We need the housing that closes the wiring room on top of an overhead picking robot. It covers a circuit board and the cable joints on a flat steel plate and keeps dust out.

Datum: centre of the plate's top face, z up.

- Plate: M8 threads 121 mm out at 60°, 180° and 300°. Just inside each, 102 mm out, an 18 mm cable way comes up and must open into the room.
- Connector plate, 132 × 52 × 3, upright and facing +x, centred at y = −24, z = 28. Its M4 screws sit ±60 and ±15 mm from its centre. Connectors reach inward through an area of 100 × 38. Its foam gasket is 1.5 mm thick.
- An M12 cable gland on the same face, at y = 64, z = 24.
- Service lid, 110 mm across, 3 thick, centred at x = −14, flush with the top; four M3 screws on a 99 mm circle.

Only plug forces act on it. 200 a year.

Three cable ways and three screws at 120° suggest a triangle. The block measures 71.5 mm from centre to each face and is 56 mm high, milled from 6061 plate in three set-ups and painted. At 200 a year a casting pattern would save little, since foot, top and connector face need cutting anyway.

The room is 48 mm deep under an 8 mm roof, with 10.5 mm walls that take the M4 and M12 threads. Its corners have 11 mm radii and run out over the cable ways, yet stop short of the M8 holes. Those are counterbored 11 mm, so the heads lie below the top.

An O-ring groove, 2.5 wide and 1.5 deep, follows the room's edge in the foot and passes inside the screws. The same section seals the lid round an 84 mm hatch.

Round the 100 × 38 window a rebate 5 mm wide and 1 mm deep takes the gasket. The connector plate closes on metal and squeezes the foam by 0.5 mm, however hard the screws are pulled.

CAD program (CadQuery, mm):

```python
"""Top block."""

import math
import cadquery as cq

CLEAR = {3: 3.4, 4: 4.5, 5: 5.5, 6: 6.6, 8: 9, 10: 11}
COUNTERBORE = {3: 6.5, 4: 8, 5: 9.5, 6: 11, 8: 14, 10: 18}
GASKET_GAP = 1
BLOCK_IN_R, BLOCK_CORNER, BLOCK_H = 71.5, 7.5, 56
BLOCK_WALL, BLOCK_ROOF, POCKET_R = 10.5, 8, 11
LID_AT = (-14, 0)
LID_D = 110
LID_T = 3
LID_PCD = 99
LID_PLAY = 0.8
HATCH_D = 84
BLOCK_SCREW_R, BLOCK_SINK = 121, 11
LID_SEAL = 87
SEAL_CORD = 2
SEAL_GROOVE = 2.5
SEAL_DEPTH = 1.5
SEAL_LAND = 1.5
WINDOW_W, WINDOW_H, WINDOW_Y, WINDOW_Z, WINDOW_R = 100, 38, -24, 28, 6
REBATE_W = 5
PANEL_SCREWS = [(x, y) for x in (-60, 60) for y in (-15, 15)]
GLAND_AT = (64, 24)
GLAND_THREAD = 12


def sin(angle):
    return math.sin(math.radians(angle))


def cos(angle):
    return math.cos(math.radians(angle))


def polar(d, count, start=0):
    """Points evenly spaced on a circle of diameter d."""
    return [(d / 2 * cos(start + 360 * k / count), d / 2 * sin(start + 360 * k / count)) for k in range(count)]


BLOCK_SCREWS, LID_SCREWS = polar(2 * BLOCK_SCREW_R, 3, 60), polar(LID_PCD, 4, 45)


def triangle(in_radius, corner, height):
    """A triangular prism with rounded corners, standing on XY."""
    return (
        cq.Workplane("XY")
        .polyline(polar(4 * in_radius, 3, 60))
        .close()
        .extrude(height)
        .edges("|Z")
        .fillet(corner)
    )


PANEL_FACE = cq.Workplane("YZ", origin=(BLOCK_IN_R, WINDOW_Y, WINDOW_Z))
GLAND_FACE = cq.Workplane("YZ", origin=(BLOCK_IN_R, *GLAND_AT))


def room(height, grow=0):
    return triangle(BLOCK_IN_R - BLOCK_WALL + grow, POCKET_R + grow, height)


def window_outline(grow=0):
    return (
        cq.Sketch()
        .rect(WINDOW_W + 2 * grow, WINDOW_H + 2 * grow)
        .vertices()
        .fillet(WINDOW_R + grow)
    )


top = cq.Workplane("XY", origin=(*LID_AT, BLOCK_H))
lid_seat = cq.Workplane("XY", origin=(*LID_AT, BLOCK_H - LID_T))
seal_groove = room(SEAL_DEPTH, SEAL_LAND + SEAL_GROOVE).cut(room(SEAL_DEPTH, SEAL_LAND))

block = (
    triangle(BLOCK_IN_R, BLOCK_CORNER, BLOCK_H)
    .cut(room(BLOCK_H - BLOCK_ROOF))
    .cut(seal_groove)
)

block = (
    block.copyWorkplane(PANEL_FACE)
    .placeSketch(window_outline())
    .cutBlind(-BLOCK_WALL - 1)
    .copyWorkplane(PANEL_FACE)
    .placeSketch(window_outline(REBATE_W))
    .cutBlind(-GASKET_GAP)
    .copyWorkplane(cq.Workplane("XY", origin=(0, 0, BLOCK_H)))
    .pushPoints(BLOCK_SCREWS)
    .cboreHole(CLEAR[8], COUNTERBORE[8], BLOCK_SINK)
    .copyWorkplane(PANEL_FACE)
    .pushPoints(PANEL_SCREWS)
    .hole(4, BLOCK_WALL + 1)
    .copyWorkplane(GLAND_FACE)
    .hole(GLAND_THREAD, BLOCK_WALL + 1)
)

block = (
    block.copyWorkplane(top)
    .hole(LID_D + LID_PLAY, LID_T)
    .copyWorkplane(top)
    .hole(HATCH_D, BLOCK_ROOF)
    .copyWorkplane(top)
    .pushPoints(LID_SCREWS)
    .hole(3, BLOCK_ROOF)
    .copyWorkplane(lid_seat)
    .circle((LID_SEAL + SEAL_CORD + SEAL_GROOVE) / 2)
    .circle((LID_SEAL + SEAL_CORD - SEAL_GROOVE) / 2)
    .cutBlind(-SEAL_DEPTH)
)

result = block
```
